- Weighing pan of a 120 g balance that reads 0.01 mg. Vessels up to 70 mm across must stand wholly on it.
- Datum: the pan's vertical axis.
- It rests on a flat round support, 43 mm across. A separate disc, 16 mm across, sits under the pan's middle and centres it in the support.
- A draught ring with a 129 mm bore surrounds it. Nothing fixed may come within 1 mm.
- Normal load 1.2 N. A 1 kg vessel set down by mistake puts 9.8 N on it, at worst at the edge, and must not bend it.
- Air moving up or down in the chamber should press on it as little as possible, and its weight hangs on the weighing mechanism.
- Spills must not collect on the support. The pan lifts off and is wiped with water or 70% ethanol.
- One per balance, 2,500 a year.

A plain disc would catch every draught from above or below, so about half of the pan is open. It is 80 mm across, 5 mm more than the largest vessel on every side. Two rings of slots leave a rim, a middle ring and six spokes, all 2 mm wide. The openings also halve its weight, from about 76 to 38 g.

The thickness follows from the mistaken kilogram. If one spoke took all 9.8 N at the pan's edge, 18.5 mm out from the support, a section of 2 x 1.9 mm would see 9.8 x 18.5 / (2 x 1.9² / 6) = 151 MPa. Stainless 304 yields above 200 MPa. At 1.2 mm it would be 378 MPa, and the spoke would stay bent.

The middle is closed over 43 mm, just the support's width, so drips fall past the support and not onto it.

The pan is laser cut from sheet, which needs no tool for this pattern, then tumbled and polished for wiping. The slots' corners have 1 mm radii.

CAD program (CadQuery, mm):

```python
"""Pan."""

import cadquery as cq

PAN_D = 80
PAN_T = 1.9
PAN_SPOKES = 6
PAN_SLOTS, SPOKE = [(21.5, 29.5), (31.5, 38)], 2

spokes = (
    cq.Workplane("XY")
    .polarArray(PAN_D * 3 / 8, 0, 360, PAN_SPOKES)
    .rect(PAN_D / 4, SPOKE)
    .extrude(PAN_T)
)

pan = cq.Workplane("XY").circle(PAN_D / 2).extrude(PAN_T)
for inner, outer in PAN_SLOTS:
    slots = (
        cq.Workplane("XY")
        .circle(outer)
        .circle(inner)
        .extrude(PAN_T)
        .cut(spokes)
        .edges("|Z")
        .fillet(1)
        .rotate((0, 0, 0), (0, 0, 1), 30)
    )
    pan = pan.cut(slots)

result = pan
```
